This part carries the whole upper contact of an outdoor fuse cutout from the end of its insulator. Measured from the insulator's axis, it joins a steel sleeve 26.9 mm in diameter, takes an M8 bolt at 61 mm, and a 6 mm rivet at 77 mm that keeps the contact from swivelling. The contact strip lies flat on top and bends down from 89 mm onward; the hook support lies flat underneath. Out to 32 mm it is buried in a rubber boss 37 mm wide and 18 mm high, which needs 3 mm of cover. The contact, 157 mm out and 21 mm below, pushes up with as much as 80 N and is dragged outward with 125 N. Any give there loosens the contact. Yearly need: 20,000.

Stiffness matters more than strength here. A flat bar of 30 × 6 mm fits the boss with 3.5 mm of rubber at each side. At the sleeve the two forces give about 14 N m, or 78 MPa, which is little for S355. Under the 80 N the contact rises about 0.5 mm. A 4 mm bar would let it rise 3.4 times as far.

The bar is pierced and cut off in a progressive die, then welded to the sleeve and galvanised with it. Its inner end is notched to the sleeve's 26.9 mm circle and reaches round it to 8 mm from the axis, which gives a long curved weld on both faces. The bolt hole is 8.4 mm and the rivet hole 6.3. The bar ends at 87 mm, short of the strip's downward bend. That leaves about 7 mm of metal beyond the rivet hole, more than the bar's thickness, as piercing wants. The outer corners are rounded to 3 mm.

The part in CadQuery (millimetres):

```python
"""Upper lug."""

import cadquery as cq

BOLT_X = -61
SLEEVE_D = 26.9
BAR_T = 6
LUG_W = 30
UPPER_LUG_END = -87
CORNER_R = 3
SADDLE_X = 8  # where the lug ends beside its sleeve, from the insulator's axis
RIVET_X = -16
RIVET_HOLE = 6.3
BOLT_HOLE = 8.4

sleeve = cq.Workplane("XY").circle(SLEEVE_D / 2).extrude(BAR_T, both=True)
bolt = cq.Workplane("XY").center(BOLT_X, 0).circle(BOLT_HOLE / 2).extrude(BAR_T, both=True)
rivet = (
    cq.Workplane("XY")
    .center(BOLT_X + RIVET_X, 0)
    .circle(RIVET_HOLE / 2)
    .extrude(BAR_T, both=True)
)

lug = (
    cq.Workplane("XY")
    .box(-UPPER_LUG_END - SADDLE_X, LUG_W, BAR_T, centered=(False, True, True))
    .translate((UPPER_LUG_END, 0, 0))
    .edges("|Z")
    .edges("<X")
    .fillet(CORNER_R)
    .cut(sleeve)
    .cut(bolt)
    .cut(rivet)
)

result = lug
```
